A gloved thumb pulls this piece back along a drone's arm to unlock it; released, it must hold the open arm without play against 0.6 N·m of motor torque, wet and gritty. Measured along the arm from the hinge axis, and outward from the arm's centreline, the fork's wall has an outer face that falls inward at 8° from 9.5 mm out at 5.5 mm along and ends at 9.5 mm along, with that edge rounded to 1 mm; the arm's side is 7 mm out, with a pocket from 6.3 to 22 mm along, 5.2 mm high and down to 2 mm out. A spring 3.4 mm across, 15.5 mm long when free and of 0.75 N/mm, stands in the pocket's extension at 4 mm out against an end 29 mm along, and a 2.5 mm coiled spring pin that also catches the folded arm must ride at 12 mm along, 4.4 mm out, in a slot from 9.25 to 16.5 mm whose outer side is 5.75 mm out; 800 a year.

To take out play, the nose has the wall's own 8° taper and is pushed up it by the spring. It starts 6.8 mm along, so it overlaps the wall by 2.7 mm, about 1.5 mm of that flat between the rounded edges, and a 3 mm pull frees it. The torque presses on the nose with about 0.6 N·m / 8 mm = 75 N. At 8° that pushes back with 10 N, less than friction at 0.2 holds.

A tongue 5.1 mm high runs in the pocket. It carries the pin in a 2.5 mm hole and ends 17.2 mm along, where the spring pushes with about 3 N. The pin in its slot keeps the slider on the arm. Outside its hole a coiled 2.5 mm pin measures up to 2.78 mm, so it would reach 4.4 + 1.39 = 5.79 mm out, 0.04 mm past the slot's outer side, and it draws the slider in by as much. An underside only 0.03 mm off the arm would bind, so it stands 0.15 mm off, at 7.15 mm out, and the tongue 0.2 mm off the pocket's floor; the nose climbs about 0.2 mm further to take up the tilt.

The outside is 10 mm high and stands 4.8 mm off the arm, with six grooves for the thumb.

It is milled from 7075, each side down to the tongue, and anodised because nose and wall rub in grit.

The model, in CadQuery:

```python
"""Lock slider. In the arm's coordinates, locked: the spring wedges its nose onto the fork's outer wall."""

import math
import cadquery as cq

ARM_W = 14
WALL_OUT = 9.5
WALL_END = 9.5
WEDGE, WEDGE_FROM, WEDGE_SPARE = 8, 5.5, 1.5  # the wall's taper, and how far the slider may follow it past its place
SLIDER_NOSE = 6.8
SLIDER_END = 30.5
SLIDER_OUT = 11.8
SLIDER_H = 10
RIB_FROM, RIB_PITCH, RIB_D, RIBS = 17, 2.3, 0.5, 6
POCKET_FLOOR, SLIDER_TONGUE, TONGUE_ROOM = 2, (9.6, 17.2), 5.2
KEEPER_AT = (12, 4.4)
KEEPER_D = 2.5


def outline(*corners):
    """A closed outline through (x, y) or (x, y, corner radius)."""
    points = [c[:2] for c in corners]
    shape = cq.Sketch().polygon(points + points[:1])
    for x, y, radius in [c for c in corners if len(c) > 2]:
        shape = shape.vertices(cq.selectors.NearestToPointSelector((x, y, 0))).fillet(radius).reset()
    return shape


def wedge(s):
    """The outer face of the fork's wall, and the slider's nose on it, at a distance along the open arm."""
    return (s, WALL_OUT - (s - WEDGE_FROM) * math.tan(math.radians(WEDGE)))


# the underside and the tongue's tip stay clear of the arm when a thick pin draws the slider in
flank, step, (near, far), tip = ARM_W / 2 + 0.15, WALL_END + WEDGE_SPARE + 0.3, SLIDER_TONGUE, POCKET_FLOOR + 0.2
nose = [(SLIDER_END, flank), (SLIDER_END, SLIDER_OUT, 1), (SLIDER_NOSE + 3, SLIDER_OUT), (SLIDER_NOSE, WALL_OUT + 0.65), (*wedge(SLIDER_NOSE), 0.3), (*wedge(step), 1.05)]
body = (
    outline(*nose, (step, flank))
    .push([(RIB_FROM + k * RIB_PITCH, SLIDER_OUT + 1.05 - RIB_D) for k in range(RIBS)])
    .circle(1.05, mode="s")
    .reset()
)
slider = cq.Workplane("XY").placeSketch(body).extrude(SLIDER_H / 2, both=True)

# the tongue runs in the arm's pocket and carries the spring pin
tongue = (
    outline((near, tip), (far, tip), (far, flank, 1.05), (far + 1.5, flank), (far + 1.5, WALL_OUT), (step + 1, WALL_OUT), (step, flank + 0.4), (step, flank - 0.5, 1.05), (near, flank - 1.9))
    .push([KEEPER_AT])
    .circle(KEEPER_D / 2, mode="s")
    .reset()
)
slider = slider.union(cq.Workplane("XY").placeSketch(tongue).extrude(TONGUE_ROOM / 2 - 0.05, both=True))

result = slider
```
